When a child holds the foot of a walking toy, this gear has to slip before other teeth break, and then carry on as before.

It rides on a hub 5 mm across, with 3.45 mm of length from its free end to a shoulder; a wall stands up to 0.3 mm beyond the free end. The hub has six notches round it, 0.4 mm deep, with a 0.3 mm flat floor and flanks at 50° to the tangent. A ten-tooth pinion drives the gear at 10:32 from 10.5 mm away; it has module 0.5, 20° and a profile shift of +0.35.

Walking takes up to 25 mN·m, which must pass without a click. Aim for slip at about 75 mN·m, in both directions. It turns at about 70 rpm, greased. The yearly need is 60,000.

Gear and springs are one acetal moulding, 3.3 mm wide. Acetal springs back well and slides on the hub.

Inside a thin rim, three saddles run on the hub and keep the gear centred. Between them three arms each carry a blunt wedge that fits the notches. The arms taper from 1.3 mm at the rim to 1 mm, which spreads the bending. The wedges are 0.03 mm longer than the notches are deep, so there is no rattle.

An arm about 5.5 mm long needs roughly 9 N to lift out. With 50° flanks that gives 3 × 9 × tan 50° × 2.3 mm = 74 mN·m, but only if the side push on a wedge doesn't bend its arm. It does: it acts about 0.8 mm inside the arm's middle line, which changes the lift by 1.5 × 0.8 / 5.5 × tan 50° = 26%.

So 50° on both flanks would miss the 75 mN·m in both directions. The gear would slip at about 74 / 0.74 = 100 mN·m when the hub pushes the wedges toward the arms' roots, as it does when a walking foot is held, and at 74 / 1.26 = 59 mN·m the other way. The wedges therefore have 43° on the side away from the arm's root and 58° on the side toward it. The same sums then give 58 / 0.80 and 99 / 1.35, which brings both directions to about 73 mN·m. Rim flex and friction will shift this, so it must be tested in both directions.

The notches must match before the gear is made, as the wedges don't seat fully between 50° flanks. The hub's designer is asked to change each notch to 58° on its clockwise side, seen from the hub's free end, and 43° on the other; depth and floor stay. The gear then fits the hub only one way round: seen from the free end, its arms run clockwise from wedge to root.

The teeth have −0.35 shift to suit the pinion. Everything runs straight through, so the mould needs no slides.

CAD program (CadQuery, mm):

```python
"""Outer safety gear. Rides on three saddles; three spring arms catch in the hub's notches, and click over when a foot is held"""

from math import acos, cos, degrees, pi, radians, sin, tan
import cadquery as cq

PRESSURE_ANGLE, DEDENDUM, BACKLASH = 20, 1.25, 0.1
MODULE, SHIFT = 0.5, 0.35
SAFETY_TEETH = 32
SAFETY_W, SAFETY_RIM_R, ARMS = 3.3, 6.3, (0, 120, 240)  # slip clutch
ARM_X, ARM_T, ARM_TIP, SADDLE = 2.62, (1, 1.3), 1, (0.3, 1.6)
DETENT_H, DETENT_FLAT, DETENT_FLANKS, DETENT_PRESS = 0.4, 0.3, (43, 58), 0.03  # flanks away from the arm's root and toward it: slips alike both ways
CLUTCH_D = 5
CLUTCH_PLAY = 0.15


def polar(radius, angle):
    return radius * cos(radians(angle)), radius * sin(radians(angle))


def involute(angle):
    return tan(angle) - angle


def half_tooth(teeth, module, shift, radius):
    """Half the angle that a tooth fills at this radius."""
    alpha, pitch = radians(PRESSURE_ANGLE), teeth * module / 2
    thick = module * (pi / 2 + 2 * shift * tan(alpha)) - BACKLASH / 2
    return thick / (2 * pitch) + involute(alpha) - involute(acos(min(1, pitch * cos(alpha) / radius)))


def spur(teeth, module, shift):
    """The outline of a spur gear, with a tooth on +x."""
    pitch = teeth * module / 2
    root, tip = pitch - module * (DEDENDUM - shift), pitch + module * (1 + shift)
    low = max(root, pitch * cos(radians(PRESSURE_ANGLE)))
    middle = (low + tip) / 2

    def at(k, side, radius):
        return polar(radius, 360 * k / teeth + side * degrees(half_tooth(teeth, module, shift, radius)))

    sketch = cq.Workplane("XY").moveTo(*at(0, -1, root))
    for k in range(teeth):
        if k > 0:
            sketch = sketch.lineTo(*at(k, -1, root))
        if low > root:
            sketch = sketch.lineTo(*at(k, -1, low))
        sketch = (
            sketch.threePointArc(at(k, -1, middle), at(k, -1, tip))
            .lineTo(*at(k, 1, tip))
            .threePointArc(at(k, 1, middle), at(k, 1, low))
        )
        if low > root:
            sketch = sketch.lineTo(*at(k, 1, root))
    return sketch.close()


def detent(angle, depth):
    """A blunt wedge that points at the clutch hub's axis from this side."""
    tip, back = CLUTCH_D / 2 - depth, ARM_X + ARM_T[0] / 8
    away, toward = (DETENT_FLAT / 2 + (back - tip) / tan(radians(flank)) for flank in DETENT_FLANKS)
    points = [(tip, DETENT_FLAT / 2), (back, toward), (back, -away), (tip, -DETENT_FLAT / 2)]
    return cq.Workplane("XY").polyline(points).close().extrude(SAFETY_W).rotate((0, 0, 0), (0, 0, 1), angle)


arm = (
    cq.Workplane("XY")
    .polyline([(ARM_X, -ARM_TIP), (ARM_X + ARM_T[0], -ARM_TIP), (ARM_X + ARM_T[1], SAFETY_RIM_R), (ARM_X, SAFETY_RIM_R)])
    .close()
    .extrude(SAFETY_W)
)
saddle = (
    cq.Workplane("XY")
    .center(sum(SADDLE) / 2, SAFETY_RIM_R / 2 + 1)
    .rect(SADDLE[1] - SADDLE[0], SAFETY_RIM_R)
    .extrude(SAFETY_W)
)

window = cq.Workplane("XY").circle(SAFETY_RIM_R).extrude(SAFETY_W)
for angle in ARMS:
    window = window.cut(arm.rotate((0, 0, 0), (0, 0, 1), angle)).cut(saddle.rotate((0, 0, 0), (0, 0, 1), angle))
bore = cq.Workplane("XY").circle((CLUTCH_D + CLUTCH_PLAY) / 2).extrude(SAFETY_W)

gear = spur(SAFETY_TEETH, MODULE, -SHIFT).extrude(SAFETY_W).cut(window).cut(bore)
for angle in ARMS:
    gear = gear.union(detent(angle, DETENT_H + DETENT_PRESS))

result = gear
```
